Three clevises in each delivery robot need the same removable pin: two hold the wheel suspension's arms, the third the foot of a lid actuator. Measured from the clevis's middle, its ears run from 13.1 to 23.1 mm on both sides and have 10 mm bores; in the suspension, plastic bushes centred 8 mm to each side press on the pin with up to 950 N one way and 770 N the other, while the actuator brings 350 N at most. The joints rock slowly, two of them close to floors that are mopped, and with 1,000 robots a year 3,000 pins are used.

A pin that comes out for service wants a head on one end and a clip on the other. It is turned from 303 stainless bar, because the bushes run on it and mop water reaches it; a plated surface would wear.

The diameter is 9.96 mm, a free fit in the 10 mm bores. With supports at the ears' middles, 18.1 mm out, the ear beside the larger load takes about 470 N. That bends the pin by 470 × 10.1 = 4,700 N mm, or 49 MPa, so 10 mm is ample.

The head is 14 mm across and 2.5 mm thick. From under the head to the groove there are 46.6 mm for a clevis of 46.2 mm, so 0.4 mm of play remains and the clip is never forced. The groove is 8 mm at its root and 1.05 mm wide, with 2.5 mm of pin beyond it. A 0.8 mm chamfer leads the pin through the second ear.

The model, in build123d:

```python
"""Pivot pin, along z. Its head bears on the clevis at z = 0, so the clevis's middle lies at z = 23.1."""

from build123d import *

RUNNING_FIT = 0.04
ARM_T = 24
PIVOT_D = 10
BUSH_FLANGE = (18, 1)
CLEVIS_EAR = 10


def lathe(*points):
    """A solid of revolution about z from (diameter, z) points."""
    with BuildPart() as turned:
        with BuildSketch(Plane.XZ):
            Polygon(*[(d / 2, z) for d, z in points], align=None)
        revolve(axis=Axis.Z)
    return turned.part


CLEVIS_GAP = ARM_T + 2 * BUSH_FLANGE[1] + 0.2
CLEVIS_W = CLEVIS_GAP + 2 * CLEVIS_EAR
PIN_HEAD, PIN_GROOVE = (14, 2.5), (8, 1.05)  # DIN 6799 8
PIN_GRIP = CLEVIS_W + 0.4


def pivot_pin_profile():
    d, end = PIVOT_D - RUNNING_FIT, PIN_GRIP + PIN_GROOVE[1] + 2.5
    return [(d - 1.6, end), (d, end - 0.8), (d, PIN_GRIP + PIN_GROOVE[1]), (PIN_GROOVE[0], PIN_GRIP + PIN_GROOVE[1]), (PIN_GROOVE[0], PIN_GRIP), (d, PIN_GRIP), (d, 0),
            (PIN_HEAD[0], 0), (PIN_HEAD[0], -PIN_HEAD[1])]


profile = pivot_pin_profile()

result = lathe((0, profile[0][1]), *profile, (0, profile[-1][1]))
```
